The worm wheel's shaft passes 150 N m to a pinion shank that slides through it and must come out without opening the oil room. Positions are along the axis from the wheel's middle, front positive, in mm.

- Wheel hub: bore 50, from −20 to 20, shrunk on from the rear over a 14 × 9 × 36 key. The shrinkage closes the bore inside by 0.03.
- Bearings: 40 × 68 × 15, starting at 24 and −24; a loose 4 mm ring fills the rear gap to the wheel.
- Seals: lips for 38, from 39.5 to 46.5 on both sides.
- Shrink disc: bore 36, from −49.5 to −73.
- Shank: Ø30 under the disc, Ø31 from 28 to 51, where its shoulder stops.

Thrust reaches 3.1 kN either way, at 300 rpm in hot oil. Build quantity: 1,500 a year.

Torque enters in the middle and leaves at the back, where the disc must squeeze the wall onto the shank. I leave 3 mm of wall there, between 36 and 30 mm. At 150 N m it sees about 32 MPa, which is little for tempered 42CrMo4.

The shaft is turned, hardened by induction for the seal lips, and ground on all seats, tracks and bores. The 38 mm tracks lie under the 40 mm bearing bores, so the bearings slide over them without scratching. Lead-ins of 20° keep the seal lips whole.

A 56 mm collar, 4 mm wide, locates wheel and front bearing. The rear step ends 0.5 mm inside the wheel, so the loose ring bears on the wheel's hub. The bore is 31 mm from the front to −46 and 30 mm from −48 to the rear end; the shrunk wheel can close its middle without gripping the shank.

The model, in CadQuery:

```python
"""Hollow shaft."""

import math
import cadquery as cq


def tan(degrees):
    return math.tan(math.radians(degrees))


EDGE = 0.5  # lead-in and broken edge
ROOT = -0.5  # a negative corner size is a radius
RELIEF, RELIEF_DEPTH = 0.75, 0.3  # radius and depth of the undercut at a ground shoulder
TIGHT = 0.01  # bearing seat k5, over the bore
SEAL_LEAD = 20  # degrees, on a shaft that enters a lip seal; DIN 3760
OUTPUT_BEARING = (40, 68, 15)  # 7008
OUTPUT_SEAL = (38, 62, 7)  # its track lies under the bearing's bore, so that the inner ring passes clear
SEAL_ENTRY_D = 34.8  # where the lead-ins of the 38 tracks begin
SHIM = (55, 68, 0.5)
SHRINK_DISC = (36, 72, 23.5)
KEY = (14, 9, 36)  # DIN 6885 A
KEY_IN_SHAFT = 5.5
KEYWAY_R = 0.5
WHEEL_HUB_WIDTH = 40
WHEEL_BORE = 50
WHEEL_SHRINK = 0.09
BEARING_AT = 24
SHIM_AT = BEARING_AT + OUTPUT_BEARING[2]
SEAL_AT = SHIM_AT + SHIM[2]
SHAFT_REAR, SHAFT_FRONT = -76, 51
CLAMP_BORE, GUIDE_BORE, BORE_STEP = 30, 31, -46  # stepped, as the shrunk wheel closes the middle by 0.03
COLLAR_D, SHRINK_AT = 56, -49.5
HOLLOW_SEAT_D = OUTPUT_BEARING[0] + TIGHT
LEAD_IN = (OUTPUT_SEAL[0] - SEAL_ENTRY_D) / 2 / tan(SEAL_LEAD)
SHRINK_LEAD_IN = (SHRINK_DISC[0] - SEAL_ENTRY_D) / 2 / tan(SEAL_LEAD)
SEAT_END, TRACK_START = SHIM_AT - 1, SEAL_AT + 0.5
HOLLOW_REAR = [
    (SEAL_ENTRY_D, SHAFT_REAR), (SHRINK_DISC[0], SHAFT_REAR + SHRINK_LEAD_IN), (SHRINK_DISC[0], SHRINK_AT),
    (OUTPUT_SEAL[0], SHRINK_AT + LEAD_IN - SHRINK_LEAD_IN), (OUTPUT_SEAL[0], -TRACK_START), (HOLLOW_SEAT_D, -SEAT_END),
    (HOLLOW_SEAT_D, 0.5 - WHEEL_HUB_WIDTH / 2, ROOT), (WHEEL_BORE + WHEEL_SHRINK, 0.5 - WHEEL_HUB_WIDTH / 2, EDGE),
    (WHEEL_BORE + WHEEL_SHRINK, WHEEL_HUB_WIDTH / 2, -RELIEF), (COLLAR_D, WHEEL_HUB_WIDTH / 2, EDGE)]
HOLLOW_FRONT = [
    (COLLAR_D, BEARING_AT, EDGE), (HOLLOW_SEAT_D, BEARING_AT, -RELIEF), (HOLLOW_SEAT_D, SEAT_END), (OUTPUT_SEAL[0], TRACK_START),
    (OUTPUT_SEAL[0], SHAFT_FRONT - LEAD_IN), (SEAL_ENTRY_D, SHAFT_FRONT)]
HOLLOW_BORE = [(GUIDE_BORE, SHAFT_FRONT, EDGE), (GUIDE_BORE, BORE_STEP), (CLAMP_BORE, BORE_STEP - 2), (CLAMP_BORE, SHAFT_REAR, EDGE)]
HOLLOW_RELIEFS = [(WHEEL_BORE, WHEEL_HUB_WIDTH / 2 - RELIEF), (OUTPUT_BEARING[0], BEARING_AT + RELIEF)]


def half_section(corners):
    """Half the section of a turned shape, with its chamfers and radii."""
    points = [(c[0] / 2, c[1]) for c in corners]
    section = cq.Sketch().polygon(points + points[:1])
    for d, z, size in (c for c in corners if len(c) == 3):
        corner = section.reset().vertices(cq.selectors.NearestToPointSelector((d / 2, z, 0)))
        if size > 0:
            corner.chamfer(size)
        else:
            corner.fillet(-size)
    return section.reset()


def undercut(seat, z):
    return (
        cq.Workplane("XZ")
        .moveTo(seat / 2 - RELIEF_DEPTH + RELIEF + 0.5, z)
        .slot2D(1 + 2 * RELIEF, 2 * RELIEF)
        .revolve(360, (0, 0, 0), (0, 1, 0))
    )


shaft = (
    cq.Workplane("XZ")
    .placeSketch(half_section(HOLLOW_REAR + HOLLOW_FRONT + HOLLOW_BORE))
    .revolve(360, (0, 0, 0), (0, 1, 0))
)
for relief in HOLLOW_RELIEFS:
    shaft = shaft.cut(undercut(*relief))

keyway = (
    cq.Workplane("YZ")
    .workplane(offset=WHEEL_BORE / 2 - KEY_IN_SHAFT)
    .slot2D(KEY[2], KEY[0], 90)
    .extrude(KEY[1])
    .faces("<X")
    .edges()
    .fillet(KEYWAY_R)
)

result = shaft.cut(keyway)
```
